We need the piece between a stack of disc springs and the roller that they press against a plate shear's blade beam. Take the face on the springs as the datum. The springs are 80 mm across, touch that face near their outer edge and push with 9.3 kN as fitted, and with 12 kN once the piece has slid 4 mm towards them. The piece slides up to 4 mm in an 82 mm bore that surrounds its first 56 mm. The roller is a bearing of 62 mm diameter, 25 mm wide, with a 25 mm bore, and its axis lies 46 mm up. Its pin is 100 mm long and sticks out on both sides into slots of the housing, which keep it level; it must not creep endways. The beam's track passes 77 mm up. Mill scale gets everywhere in these halls. Quantity: 120 a year, two to a machine.

A round body with a fork meets all of this, once the springs' rim is checked. It is turned from C45 to 81.92 mm, a close sliding fit in the 82 mm bore, then cross reamed and forked. The fork is 25.1 mm wide, so the roller has 0.1 mm of side play. Its floor is 13 mm thick and lies 2 mm below the roller. The springs push near the rim, mostly under the fork's two cheeks, so the force runs almost straight up to the pin. There the pressure is low, even with the springs pressed 4 mm further: 12,000 / (2 × 28 × 25) = 8.6 MPa. The cheeks end 66 mm up, which leaves 11 mm to the beam's track while the roller reaches it. An M6 thread runs down one cheek into the pin's hole, 26 mm off the axis, for a set screw that stops the pin from creeping.

The chamfer on the springs' side is smaller than the one on the cheeks. At 1 mm it would leave a flat 79.92 mm across, while the springs measure 80 mm and can lie 1 mm off centre in the bore, so their rim could hang 40 + 1 - 39.96 = 1.04 mm over it. That chamfer is therefore 0.2 mm, which leaves a flat of 81.52 mm. At worst the rim still reaches 40 + 1 - 40.76 = 0.24 mm past it. The springs' edges are rounded, so they touch the face further in, but measure this on a spring before the piece is made: the ring that it touches must be no more than 79.4 mm across, or the end spring's edge must be rounded further.

The model, in OpenSCAD:

```openscad
// Plunger.

$fn = 180;

PANEL_FRONT = -145;
PANEL_T = 45;
PANEL_BACK = PANEL_FRONT + PANEL_T;
BEAM_FRONT = 3;
PRESS_ROLLER_D = 62;
PRESS_ROLLER_W = 25;
PRESS_PIN_D = 25;
PRESS_BORE = 82;
STACK_L = 26;
PRESS_Y = BEAM_FRONT - PRESS_ROLLER_D / 2;

PRESS_AXLE = PRESS_Y - PANEL_BACK - STACK_L;
PRESS_SET_X = 26;
PLUNGER_H = PRESS_AXLE + 20;
FORK_W = PRESS_ROLLER_W + 0.1;
FORK_FLOOR = PRESS_AXLE - PRESS_ROLLER_D / 2 - 2;

eps = 0.1;

// A upright cylinder with both rims chamfered.
module chamfered_cylinder(r, h, low, high) {
    rotate_extrude()
        polygon([[0, 0], [r - low, 0], [r, low], [r, h - high], [r - high, h], [0, h]]);
}

module plunger(height = PLUNGER_H) {
    difference() {
        // body; the springs bear near its lower rim, so the chamfer there is small
        chamfered_cylinder(PRESS_BORE / 2 - 0.04, height, 0.2, 1);

        // fork for the roller
        translate([-FORK_W / 2, -PRESS_BORE / 2, FORK_FLOOR])
            cube([FORK_W, PRESS_BORE, height - FORK_FLOOR + eps]);

        // roller pin
        translate([0, 0, PRESS_AXLE])
            rotate([0, 90, 0])
                cylinder(d = PRESS_PIN_D, h = PRESS_BORE + 2 * eps, center = true);

        // tapped hole for the set screw, plain at the thread's diameter
        translate([PRESS_SET_X, 0, PRESS_AXLE])
            cylinder(d = 6, h = height - PRESS_AXLE + eps);
    }
}

plunger();
```
